Rinse water at 2.5 bar and 20 °C has to be shared among eleven valves along a wafer-cleaning bench, without being soiled on the way. PVDF pipes of 20 mm arrive from the front at z 420 mm, at x 757, 825, 890, 1557, 1625, 1690, 2357, 2425, 2490, 2825 and 3185 (x from the loading end, y from the front, z above the floor), ending at y 830.5, and the 25 mm supply arrives from the rear at x 2900, ending at y 868; these pipes also carry the distributor, whose ends are shut by caps. With everything open it passes 4 × 22 + 4 × 10 + 3 × 5 = 143 L/min; it has room from y 820 to 915 and from z 380, the top of an exhaust duct, to 448.5, the underside of three waste pipes, and 12 are built a year.

All the branches lie at one height, so a single straight pipe can serve them. It is PVDF, which keeps the rinse water clean and can be welded to PVDF branches. Stock pipe of 50 × 3 mm is sawn to 2480 mm and drilled; the ends lie 27 and 25 mm beyond the outermost branches.

The diameter is set by the room. Centred on z 420, a 50 mm pipe ends 3.5 mm below the waste pipes, while the next common size, 63 mm, would hit them. Its 44 mm bore would carry even the full 143 L/min at 0.0024 / 0.00152 = 1.6 m/s, so the far branches get nearly the same pressure as the near ones. At 2.5 bar the wall sees 0.25 × 44 / (2 × 3) = 1.8 MPa.

Eleven holes of 20 mm face the front and one of 25 mm the rear, each through one wall only. They match the pipes' outsides, so the pipes locate in them before welding. The closest two leave 45 mm of wall between them.

CAD program (FreeCAD, mm):

```python
"""Water header.

Drawn along z from its end nearer the loading end; -x faces the bench's front and y is up.
The origin lies on the pipe's axis, at x 730, y 850, z 420 of the bench.
"""

import FreeCAD as App
import Part
from FreeCAD import Vector

RIGHT = Vector(1, 0, 0)
LEFT = Vector(-1, 0, 0)


def extent(span):
    return span[1] - span[0]


def row(count, pitch, middle=0):
    return [middle + pitch * (k - (count - 1) / 2) for k in range(count)]


LENGTH = 4000
MIDDLE = LENGTH / 2
STATION = 400
MODULES = row(4, 2 * STATION, MIDDLE)
*BATHS, WASH_X = [x - STATION / 2 for x in MODULES]
*RINSES, DRYER_X = [x + STATION / 2 for x in MODULES]
PLATE = 10
TANK = (260, 280)
TANK_X_OUT = TANK[0] / 2 + PLATE
PIPE_D = 20
NIPPLE_L = 40
MAIN_D, MAIN_WALL, MAIN_X, WATER_INLET_D, WATER_INLET_X = 50, 3, (730, 3210), 25, 2900
VALVE_PORT = 35
DOSING_X = 157
FILL_X, SPRAY_X = -110, -175
DRYER_FILL_X = -TANK_X_OUT - NIPPLE_L - VALVE_PORT
LINES = {
    "Water pipe": [*(x + FILL_X for x in RINSES), DRYER_X + DRYER_FILL_X],
    "Water branch": [*(x + SPRAY_X for x in (*RINSES, WASH_X)), *(x + DOSING_X for x in BATHS)],
}


def rods(places, way, d, length):
    return [Part.makeCylinder(d / 2, length, place, way) for place in places]


def pipe(length, d, wall):
    return Part.makeCylinder(d / 2, length).cut(Part.makeCylinder(d / 2 - wall, length))


holes = rods([Vector(0, 0, x - MAIN_X[0]) for name in ("Water pipe", "Water branch") for x in LINES[name]], LEFT, PIPE_D, MAIN_D)
holes += rods([Vector(0, 0, WATER_INLET_X - MAIN_X[0])], RIGHT, WATER_INLET_D, MAIN_D)

result = pipe(extent(MAIN_X), MAIN_D, MAIN_WALL).cut(holes)
Part.show(result)
```
